A sheet-metal deck in a mobile robot rests at its rear corners on a steel bracket below. This part keeps them apart.

- Distance between the two faces: 73.24 mm.
- Both faces have a 6.6 mm hole on the part's axis. An M6 screw enters 9 mm from above and another 11 mm from below.
- The bracket's nearest edge is 12 mm from the axis.
- Compression: 230 N, three times that in a shock.
- Dry indoor air, hidden from view.
- 1,000 a year.

A round column with a thread in each end is enough, so I face 16 mm bright 6061 bar to 73.24 mm and tap both ends M6. The outside needs no cut beyond the 0.5 mm chamfers.

Both threads are 15 mm deep, which clears the longer screw by 4 mm. With equal ends the part fits either way up.

At 16 mm diameter the foot stays 4 mm inside the bracket's edge. The end face outside the thread and inside the chamfer is about 148 mm², so a 690 N shock presses on the deck with under 5 MPa.

CAD program (CadQuery, mm):

```python
"""Pillar."""

import cadquery as cq

PLATE = 4.76
DECK_Z = 178
PILLAR_D = 16
END_THREAD = 15
CASTOR_H = 100
SEAT_Z = CASTOR_H + PLATE

d = PILLAR_D
length = DECK_Z - SEAT_Z
thread = 6

result = (
    cq.Workplane("XY")
    .circle(d / 2)
    .extrude(length)
    .faces("<Z or >Z")
    .chamfer(0.5)
    .cut(cq.Workplane("XY").circle(thread / 2).extrude(END_THREAD))
    .cut(cq.Workplane("XY", origin=(0, 0, length - END_THREAD)).circle(thread / 2).extrude(END_THREAD))
)
```
